This plate closes the top of a six-armed aircraft's hub, 33 mm above a matching lower plate, and 40 are needed a year. From the hub's centre, arms leave at 30 degrees and every 60 degrees after; each has clamps at radii 56 and 102 mm, with M3 screws 16 mm either side of the arm. Leg housings at 0 and 180 degrees have M3 threads at 78 mm out, 7.5 mm either side, and 88 mm out, 11.5 mm either side. Four M3 deck spacers stand at radius 68 mm, at 60, 120, 240 and 300 degrees. Six power plugs within a 29 mm radius must be reached from above. Each arm brings 8.9 N m of bending, and a hard landing 14 N m at each leg housing. Live circuits lie close below.

The plate works as one skin of a sandwich, so its loads are mostly in its own plane. An arm's 8.9 N m over 35 mm between plate centres is about 250 N, or 4 MPa across a 32 mm strip 2 mm thick. A landing's 14 N m over 33 mm is 424 N on four M3 fixings, which press on their holes at 18 MPa.

Phenolic laminate carries that and insulates the circuits below. It is routed and drilled from sheet. The outline has a flat about 39 mm wide at each arm, 107 mm out, between 6 mm corner radii. The 64 mm centre hole leaves 3 mm round the plugs. Four windows and six slots, kept between the screw groups, take out about 10 g.

The model, in CadQuery:

```python
"""Top plate."""

import math
import cadquery as cq

PLATE = 2
M3_FREE = 3.2
CLAMP_SCREWS = 32
ARM_ANGLES = [30 + 60 * k for k in range(6)]
GAP_ANGLES = [60, 120, 240, 300]  # between the arms, where no leg lies
LEG_ANGLES = {"right": 0, "left": 180}
ROOT_CLAMPS = (56, 102)
HUB_R, HUB_FLAT = 107, 42
HUB_OPENING = 64
WINDOW_R, WINDOW = 86, (16, 36)
DECK_SPACER_R = 68
HOUSING_POSTS, HOUSING_CHEEKS = [(78, -7.5), (78, 7.5)], [(88, -11.5), (88, 11.5)]  # on top, two posts of the battery tray take the place of screws
HOUSING_SCREWS = HOUSING_POSTS + HOUSING_CHEEKS


def polar(r, angle, across=0):
    """The point r out along a direction, and so far to its left."""
    c, s = math.cos(math.radians(angle)), math.sin(math.radians(angle))
    return (r * c - across * s, r * s + across * c)


def either_side(apart):
    return (-apart / 2, apart / 2)


def clamp_holes(stations, angle=0):
    """The screws of clamps that stand at these stations along a tube."""
    return [polar(r, angle, side) for r in stations for side in either_side(CLAMP_SCREWS)]


ROOT_SCREWS = [point for a in ARM_ANGLES for point in clamp_holes(ROOT_CLAMPS, a)]
RETRACT_SCREWS = [polar(x, a, y) for a in LEG_ANGLES.values() for x, y in HOUSING_SCREWS]
DECK_SCREWS = [polar(DECK_SPACER_R, a) for a in GAP_ANGLES]


def drill(body, points, d=M3_FREE):
    """Holes along Z, right through the body."""
    return body.pushPoints(points).circle(d / 2).cutThruAll()


def hub():
    body = (
        cq.Workplane("XY")
        .polyline([polar(HUB_R, a, side) for a in ARM_ANGLES for side in either_side(HUB_FLAT)])
        .close()
        .extrude(PLATE)
        .edges("|Z")
        .fillet(6)
    )
    window = (
        cq.Workplane("XY")
        .center(WINDOW_R, 0)
        .rect(*WINDOW)
        .extrude(PLATE)
        .edges("|Z")
        .fillet(6)
    )
    for a in GAP_ANGLES:
        body = body.cut(window.rotate((0, 0, 0), (0, 0, 1), a))
    return (
        body.polarArray(sum(ROOT_CLAMPS) / 2, ARM_ANGLES[0], 360, len(ARM_ANGLES))
        .slot2D(26, 10)
        .cutThruAll()
    )


plate = hub()
plate = drill(plate, [(0, 0)], HUB_OPENING)
plate = drill(plate, ROOT_SCREWS + RETRACT_SCREWS + DECK_SCREWS)

result = plate
```
